- Hinge pin for a sweeper's side brush arm and its lifting lever, which turn on it through some 25 degrees.
- Datum: rear face of the rear support plate, distances forward along the axis.
- Rear plate: 0 to 6 mm. Front plate: 79 to 85 mm. Both have 16 mm holes, and nothing may stand ahead of the front plate.
- Plastic bushes of 16.1 mm bore fill most of the space between.
- The rear plate has a tapped M5 hole 14.5 mm from the axis.
- A second, equal pin lies 52 mm away.
- Up to 2,000 N across the pin, anywhere between the plates, when the lift stalls.
- Fitted and removed from the rear only, and must not turn. Wet grit.
- 400 a year.

A pin that goes in from one side needs a head there and nothing at the far end. I turn it from C45 with a 15.9 mm shank, which slips into the 16 mm plate holes and leaves the bushes 0.2 mm to run. The shank is 85 mm long and ends flush with the front plate, with a 1 mm chamfer to find the holes.

Between plate centres the span is 79 mm. With 2,000 N in the middle, 39.5 N m gives 100 MPa in the shank, well within the steel.

The flange is 42 mm across and 4 mm thick. One screw through its 5.5 mm hole stops the pin from both turning and backing out. The diameter covers the screw's head and still leaves 10 mm to the neighbouring pin's flange. Zinc plating keeps the running surface from rusting into the bushes.

The model, in build123d:

```python
"""Pivot pin, along z, which points forward; the rear face of the rear plate lies at z = -49."""

from build123d import *

CLEAR = {3: 3.4, 4: 4.5, 5: 5.5, 6: 6.6, 8: 9, 10: 11}  # clearance holes, ISO 273
FAR = 1500  # a cut that runs right through
LUG_T = 6
PIVOT_FRONT = 30
PIVOT_REAR = -43
KEEPER_R = 14.5
PIVOT_PIN = [(0, PIVOT_REAR - LUG_T - 4), (42, PIVOT_REAR - LUG_T - 4, 0.5), (42, PIVOT_REAR - LUG_T), (15.9, PIVOT_REAR - LUG_T), (15.9, PIVOT_FRONT + LUG_T, 1), (0, PIVOT_FRONT + LUG_T)]
DOWN = (Align.CENTER, Align.CENTER, Align.MAX)


def rounded(corners):
    """An outline through corners (u, v, radius)."""
    points = [c[:2] for c in corners]
    clockwise = sum(a[0] * b[1] - a[1] * b[0] for a, b in zip(points, points[1:] + points[:1])) < 0
    with BuildSketch() as outline:
        Polygon(*(points[::-1] if clockwise else points), align=None)
        for u, v, *radius in corners:
            if radius and radius[0]:
                fillet(outline.vertices().sort_by_distance((u, v, 0))[0], radius[0])
    return outline.sketch


def chamfered(corners):
    """Points (radius, height) of a half section that is given as (diameter, height, chamfer)."""
    points, out = [Vector(c[0] / 2, c[1]) for c in corners], []
    for k, corner in enumerate(corners):
        here, size = points[k], corner[2] if len(corner) > 2 else 0
        out += [here + (points[n % len(points)] - here).normalized() * size for n in (k - 1, k + 1)] if size else [here]
    return [(p.X, p.Y) for p in out]


def half_section(corners):
    """The face that is revolved about z."""
    return Plane.XZ * rounded(chamfered(corners))


def drill(places, diameter, depth=None):
    """Holes in the piece that is being built: down from each place, or right through."""
    with Locations(*places):
        Cylinder(diameter / 2, depth or FAR, align=DOWN if depth else Align.CENTER, mode=Mode.SUBTRACT)


with BuildPart() as pin:
    revolve(half_section(PIVOT_PIN), Axis.Z)
    drill([(-KEEPER_R, 0)], CLEAR[5])

result = pin.part
```
